Keep splashes out of a shut socket with almost no closing force: the lid's spring gives 1.8 N at the centre of the opening, and the seal may use about 1 N of it.

Datum is the barrel's mouth, a flat ring round a 65.1 mm opening. A keyway 7.4 mm wide with a round end runs down to 38.7 mm below the centre. The shut lid leaves a room 1.8 mm high over the mouth, reaching 1.55 mm outside the opening's outline. Above that room is a groove, from 1.8 to 3.1 mm over the mouth. Its inner wall has a radius of 28.3 mm; its outer wall follows the opening's outline, 2.4 mm inside it. Room and groove round off the two corners between opening and keyway, with a radius of 2.5 mm at the outline. A hook of the lid, 4.9 × 3.7 mm, passes down 28.7 mm below the centre.

The seal must stay in the lid when it opens. 200,000 a year.

A squeezed ring would need many times 1 N over some 215 mm of edge, so this seal bends instead. It is a lip 0.7 mm thick measured upright, 0.64 mm square to its slope, that runs down and outward and reaches out 3 mm from root to tip. Its free edge hangs 0.5 mm below the mouth's plane and is bent up by that much on closing. I expect about 1 N, to be tested.

The edge lands 0.5 to 0.75 mm outside the opening, on a flat 0.25 mm wide, and follows the keyway too. At the keyway's two rounded corners it lands up to 1.55 mm outside, still on the mouth.

The root is 0.15 mm oversize on each wall of the groove and stays in by its grip, without glue. It is cut out round the hook.

Soft TPE suits both jobs and can be injection moulded in an open-and-shut tool, with the parting line kept off the sealing edge.

The model, in CadQuery:

```python
"""Lid seal, drawn as it sits in the shut lid, before its lip is bent.

z runs out of the socket along the opening's axis, with the barrel's mouth at z = 56.5; y is up, away from the keyway.
"""

import math

import cadquery as cq

CORE_DRAFT = 0.6
LEAN = 0.1  # the lip, measured upright, is this much thinner at its free edge
EDGE = 0.6
MOUTH, BORE_R = 56.5, 32.55
KEYWAY_W, KEYWAY_BOTTOM = 7.4, -38.7
LID_TOP = 63
HOOK_W, HOOK_T, HOOK_Y, HOOK_TIP = 4.9, 3.7, -28.7, 44
LID_T = 2.6
RIM_R = 28.3
CEILING = LID_TOP - LID_T
SEAL_ROOT = -2.25
SEAL_TIP = 0.75
SEAL_CORNER = 2.5
SEAL_T, SEAL_DROP, SEAL_BEND, SEAL_LAND, SEAL_GRIP = 0.7, 1.2, 0.5, 0.25, 0.15
SEAL_SEAT = 59.6


def opening(grow, z):
    """The barrel's opening with its keyway, larger all round by grow."""
    radius = BORE_R + grow
    side = KEYWAY_W / 2 + grow
    corner = SEAL_CORNER - grow
    end_y = KEYWAY_BOTTOM + KEYWAY_W / 2
    # the centre of the corner's fillet, and where the fillet meets the bore
    corner_x = side + corner
    corner_y = -math.sqrt((radius + corner) ** 2 - corner_x**2)
    meet_x = corner_x * radius / (radius + corner)
    meet_y = corner_y * radius / (radius + corner)
    return (
        cq.Workplane("XY", origin=(0, 0, z))
        .moveTo(-side, end_y)
        .threePointArc((0, KEYWAY_BOTTOM - grow), (side, end_y))
        .lineTo(side, corner_y)
        .tangentArcPoint((meet_x, meet_y), relative=False)
        .threePointArc((0, radius), (-meet_x, meet_y))
        .tangentArcPoint((-side, corner_y), relative=False)
        .close()
        .val()
    )


def hook():
    """It falls behind the plug's lug."""
    return (
        cq.Workplane("XY", origin=(0, HOOK_Y, CEILING))
        .sketch()
        .rect(HOOK_W, HOOK_T)
        .vertices()
        .fillet(EDGE)
        .finalize()
        .extrude(HOOK_TIP - CEILING, taper=CORE_DRAFT)
    )


tip = MOUTH - SEAL_BEND
outside = cq.Solid.makeLoft(
    [
        opening(SEAL_TIP, tip),
        opening(SEAL_TIP, tip + SEAL_T - LEAN),
        opening(SEAL_ROOT, tip + SEAL_DROP + SEAL_T),
        opening(SEAL_ROOT, SEAL_SEAT),
    ],
    True,
)
inside = cq.Solid.makeLoft(
    [opening(SEAL_TIP - SEAL_LAND, tip), opening(SEAL_ROOT, tip + SEAL_DROP)],
    True,
)
seal = (
    cq.Workplane(obj=outside)
    .cut(cq.Workplane(obj=inside))
    .cut(cq.Workplane("XY").circle(RIM_R - SEAL_GRIP).extrude(LID_TOP))
    .cut(hook())
)

result = seal
```
